Outdoor fibre cables have a stiff strength rod in the middle. Inside the cabinet, this part grips the bared rod.

Datum is the flat steel web that it stands on:
- The web is 1.5 mm thick, with a 4.5 mm hole for an M4 × 6 screw from behind under a 0.5 mm toothed washer.
- The rod runs parallel to the web, 6 mm from it with the thinnest cable and 7 mm with the thickest.
- Rod diameter 2 to 3 mm.
- Pull along the rod: 200 N.
- The installer clamps the rod from the front with a hexagon key.

Quantity: 2,000 a year. Dry indoor air.

A short round post does this with one turned shape: 10 mm across and 15 long, in free-cutting steel, zinc-plated.

A 3.5 mm cross hole takes the rod. It lies 6.5 mm from the foot, midway between the two cable sizes. The front screw presses the rod against the hole's rear wall, 4.75 mm from the foot, so the rod's axis ends at 5.75 mm with the thinnest rod and 6.25 mm with the thickest. The rod is bent aside by up to 1.25 mm, when a 2 mm rod comes from the thickest cable.

One M4 thread runs through the whole length. The screw from behind enters 4 mm and stops 0.75 short of the cross hole. A second screw from the front presses on the rod, with 6.75 mm of post to hold its thread.

The pull tips the post with at most 200 × 6.25 = 1,250 N mm. About the edge of the foot, 5 mm from the axis, that loads the rear screw with 250 N, little for an M4. The grip on a glass-fibre rod depends on how hard it is pressed and has to be tested.

The part in CadQuery (millimetres):

```python
"""Rod post. One screw holds its foot, on z = 0, to the steel web; the other presses the strength rod in the cross hole."""

import cadquery as cq

M4 = 4
CHAMFER = 1
ROD_POST_D = 10
ROD_POST_L = 15
ROD_HOLE = 3.5
ROD_AT = 6.5

rod_hole = (
    cq.Workplane("XZ", origin=(0, 0, ROD_AT))
    .circle(ROD_HOLE / 2)
    .extrude(ROD_POST_D, both=True)
)

post = (
    cq.Workplane("XY")
    .circle(ROD_POST_D / 2)
    .extrude(ROD_POST_L)
    .faces(">Z")
    .edges()
    .chamfer(CHAMFER / 2)
    .faces(">Z")
    .workplane()
    .hole(M4)
    .cut(rod_hole)
)

result = post
```
